The moving end of a cable chain has to be carried behind a router's carriage. Work from the carriage plate's flat rear face and from its two M6 threads, which are level and 36 mm apart.

The chain's end link is 73 mm wide, 40 mm long and centred between those threads. Its floor must lie level, 32.5 mm above them, with the link's middle 152 mm behind the plate. Two 5.5 mm holes in the floor, 24 mm apart across the chain, take M5 screws from above, without loose nuts.

The carriage runs at 250 mm/s. A snagged chain may pull down with 100 N, and a couple of millimetres of give does no harm. Dusty indoor air. 100 a year.

One bend joins the upright face to the level one, so I make it from 5 mm S235 sheet, laser-cut, bent once, tapped and powder-coated. The upright flange takes two M6 screws in 6.6 mm holes and ends 14 mm below them. The level flange runs back 188.5 mm, to the far edge of the link, so the link is supported over its full width.

Sheet thickness serves two purposes. It gives the M5 threads six turns without nuts, and it keeps the long flange stiff. At 60 mm wide, 100 N at the link's middle causes about 60 MPa at the bend and about 1.5 mm of droop. The width also leaves 10 mm beside the 40 mm link at each end. The bend's inside radius equals the thickness.

The model, in FreeCAD:

```python
"""Chain arm. Reaches back from the carriage plate's rear face, at y = 0, under the end of the chain.

z is up from the floor: the plate's two M6 threads are at z = 1425, with x = 0 midway between them.
"""

import math

import FreeCAD as App
import Part
from FreeCAD import Vector

CLEAR = {3: 3.4, 4: 4.5, 5: 5.5, 6: 6.6, 8: 9}
RAIL = {25: (23, 22, 16.6, 7, 11, 9, 40, 5.5), 20: (20, 17.5, 14.6, 6, 9.5, 8.5, 30, 4.6), 15: (15, 15, 11, 4.5, 7.5, 5.3, 28, 4.3)}
BEAM_Y = 1400
Y_CHAIN_W = 73
CHAIN_H = 25
CHAIN_LINK = 40
CHAIN_SCREW = 12
Y_CHAIN_Y = 1522
Y_CHAIN_END = 400
Y_CHAIN_END_Z = 1470
CARRIAGE_BACK = BEAM_Y - RAIL[20][6]
CHAIN_ARM_W, CHAIN_ARM_T, CHAIN_ARM_Z = 60, 5, 1425
FRONT = Vector(0, -1, 0)
UP = Vector(0, 0, 1)


def holes(shape, normal, points, d, depth):
    return shape.cut([Part.makeCylinder(d / 2, depth, Vector(*point), -normal) for point in points])


def both(width):
    return -width / 2, width / 2


def folded(bottom, top, end, t, length):
    """Sheet up the plane y = 0 and back under z = top, bent to an inside radius of its thickness."""
    x = -length / 2
    bend = 2 * t  # outside radius, and the distance of its centre from both outer faces

    def at(y, z):
        return Vector(x, y, z)

    def corner(radius):
        return at(bend - radius * math.sqrt(0.5), top - bend + radius * math.sqrt(0.5))

    section = Part.Wire([
        Part.LineSegment(at(0, bottom), at(0, top - bend)).toShape(),
        Part.Arc(at(0, top - bend), corner(bend), at(bend, top)).toShape(),
        Part.LineSegment(at(bend, top), at(end, top)).toShape(),
        Part.LineSegment(at(end, top), at(end, top - t)).toShape(),
        Part.LineSegment(at(end, top - t), at(bend, top - t)).toShape(),
        Part.Arc(at(bend, top - t), corner(t), at(t, top - bend)).toShape(),
        Part.LineSegment(at(t, top - bend), at(t, bottom)).toShape(),
        Part.LineSegment(at(t, bottom), at(0, bottom)).toShape(),
    ])
    return Part.Face(section).extrude(Vector(length, 0, 0))


CHAIN_ARM_SCREWS = [(Y_CHAIN_END - CHAIN_LINK / 2 + x, CHAIN_ARM_Z) for x in both(36)]

t, top, middle = CHAIN_ARM_T, Y_CHAIN_END_Z - CHAIN_H / 2, Y_CHAIN_Y - CARRIAGE_BACK
arm = folded(CHAIN_ARM_Z - 14, top, middle + Y_CHAIN_W / 2, t, CHAIN_ARM_W)
arm = holes(arm, FRONT, [(x - Y_CHAIN_END + CHAIN_LINK / 2, 0, z) for x, z in CHAIN_ARM_SCREWS], CLEAR[6], t)
arm = holes(arm, UP, [(0, middle + y, top) for y in both(2 * CHAIN_SCREW)], 5, t)

result = arm
Part.show(result)
```
